A robotic mower shows its state by a line of light round its nose. This part spreads the light of an LED strip; 50,000 are needed a year.

Datum: the ground under the middle of the rear axle; x forward, y left, z up, in mm.
- The nose cover's outline is a smooth curve guided by (434, ±30), (428, ±77), (419, ±109), (412, ±120), (383, ±149), (347, ±180), (321, ±184) and (290, ±184). The part stays inside it.
- The cover's lower edge is at z = 147. Behind x = 330 it turns downward.
- Four bosses of the cover end at z = 146.7, at (404, ±92) and (368, ±144), with holes for 2.9 mm screws from below.
- The LED strip, 8 mm high, sticks to the rear face from z = 135 to 143, 4.85 mm inside the outline.
- A bumper slides below; its top is at z = 133.
- Sun, rain, hosing and knocks from branches.

The light has to pass through a part that branches and hoses hit, so I mould it in PC, which is tougher than acrylic. It must be a UV-stabilised grade, because plain PC yellows in the sun. One curved band runs round the nose from z = 134 to 146.7, 1 mm above the bumper, and ends where the cover's edge turns down.

The front face bows out: it lies 0.7 mm inside the cover's outline at z = 141, 1.6 mm at the top and 3 mm at the bottom. That widest line is also the parting line at the front. At the rear the parting line lies on the upper edge, because under the tabs the lower half has to form the rear face up to z = 144.5. So this face leans back evenly, from 4.6 mm inside the outline at the bottom to 4.85 mm at the top, a draft of 1.1°. If it leaned forward above z = 141, from 4.8 mm to 4.6 mm at the top, it would leave an undercut of 0.12 mm under the tabs. At each end of the band the parting line climbs the rear corner from z = 141 to the upper edge, and both halves of the mould release. At z = 141 the band is about 4 mm thick. The rear face is nearly upright, so that the LED strip sticks flat.

Four tabs, 9 mm wide and 2.2 mm thick, reach back from the upper edge to the bosses, with 3.3 mm holes. They lie behind the band and leave the lit face unbroken. The sprue stands on the upper edge, which the cover hides.

The model, in CadQuery:

```python
"""Light guide."""

import math
import cadquery as cq

SIDES = (1, -1)
FAR = 300
SMALL_CLEAR = 3.3
SHELL_NOSE = [(434, 30), (428, 77), (419, 109), (412, 120), (383, 149), (347, 180), (321, 184), (290, 184), (240, 185)]
SHELL_HEM = [(283, 111), (330, 147), (480, 147)]
HEM_RADIUS, HEM_GAP = 20, 0.2
GUIDE_Z, GUIDE_SCREWS = (134, 141, 146.7), [(404, 92), (368, 144)]


def pairs(points):
    """Each point and its mirror image."""
    return [(x, side * y) for x, y in points for side in SIDES]


def under(line):
    """All that lies under a line of the side view."""
    profile = [*line, (line[-1][0], -FAR), (line[0][0], -FAR)]
    return cq.Workplane("XZ").polyline(profile).close().extrude(FAR, both=True)


def spline(points):
    """A cubic curve that follows its control points without overshoot."""
    inner = [
        points[1] + (points[1] - points[2]) * 0.5,
        *points[2:-2],
        points[-2] + (points[-2] - points[-3]) * 0.5,
    ]
    knots = [(a + b * 4 + c) * (1 / 6) for a, b, c in zip(inner, inner[1:], inner[2:])]
    through = [points[0], *knots, points[-1]]
    tangents = [(points[1] - points[0]) * 3, (points[-1] - points[-2]) * 3]
    return cq.Edge.makeSpline(through, tangents=tangents, parameters=list(range(len(through))), scale=False)


def hoop(line):
    """The left and right curve of a line that runs all round."""
    left = [cq.Vector(line[0].x, 0, line[0].z), *line, cq.Vector(line[-1].x, 0, line[-1].z)]
    right = [cq.Vector(p.x, -p.y, p.z) for p in reversed(left)]
    return [spline(left), spline(right)]


def nose_line(inset, z):
    """The plan of the shell's nose, moved inward."""
    spots = [cq.Vector(x, y, z) for x, y in SHELL_NOSE]
    first, last = [cq.Vector(p.x, -p.y, z) for p in (spots[0], spots[-1])]
    line = []
    for before, p, after in zip([first, *spots], spots, [*spots[1:], last]):
        along = (after - p).normalized() + (p - before).normalized()
        line.append(p - along.cross(cq.Vector(0, 0, 1)).normalized() * inset)
    return line


def skinned(outside, inside):
    """A closed band of ruled faces from hoop to hoop, with a level top and bottom."""
    faces = [
        cq.Face.makeRuledSurface(a, b)
        for hoops in (outside, inside)
        for one, two in zip(hoops, hoops[1:])
        for a, b in zip(one, two)
    ]
    for k in (0, -1):
        rim, hole = cq.Wire.assembleEdges(outside[k]), cq.Wire.assembleEdges(inside[k])
        faces.append(cq.Face.makeFromWires(rim, [hole]))
    return cq.Solid.makeSolid(cq.Shell.makeShell(faces))


low, middle, top = GUIDE_Z

# the rear face leans back all the way up, so that the mould's lower half releases under the tabs
outside = [hoop(nose_line(*at)) for at in ((3, low), (1.3, low + 3), (0.7, middle), (1.6, top))]
inside = [hoop(nose_line(*at)) for at in ((4.6, low), (4.85, top))]
guide = cq.Workplane(obj=skinned(outside, inside))
guide = guide.cut(under([(200, 160), (328, 160), (327, middle), (340, low - 1)]))

# the hem, lowered by its gap
(x0, z0), (x1, z1) = SHELL_HEM[:2]
shift = HEM_GAP * math.tan(math.atan2(z1 - z0, x1 - x0) / 2)
hem = under([(x + shift, z - HEM_GAP) for x, z in SHELL_HEM])
hem = hem.faces(">Z").edges("<X").fillet(HEM_RADIUS - HEM_GAP)
guide = guide.intersect(hem)

plan = cq.Solid.extrudeLinear(cq.Wire.assembleEdges(hoop(nose_line(3, top - 2.2))), [], cq.Vector(0, 0, 2.2))
for (x, y), (dx, dy) in zip(pairs(GUIDE_SCREWS), pairs([(25, 8), (18, 18)])):  # tabs
    reach = math.hypot(dx, dy)
    tab = (
        cq.Workplane(cq.Plane(origin=(x, y, 140), xDir=(dx, dy, 0), normal=(0, 0, 1)))
        .center(reach / 2, 0)
        .rect(reach + 9, 9)
        .extrude(10)
        .edges("|Z")
        .fillet(9 * 0.48)
    )
    guide = guide.union(tab.intersect(cq.Workplane(obj=plan)))

bores = (
    cq.Workplane("XY", origin=(0, 0, 140))
    .pushPoints(pairs(GUIDE_SCREWS))
    .circle(SMALL_CLEAR / 2)
    .extrude(10)
)
guide = guide.cut(bores)

result = guide
```
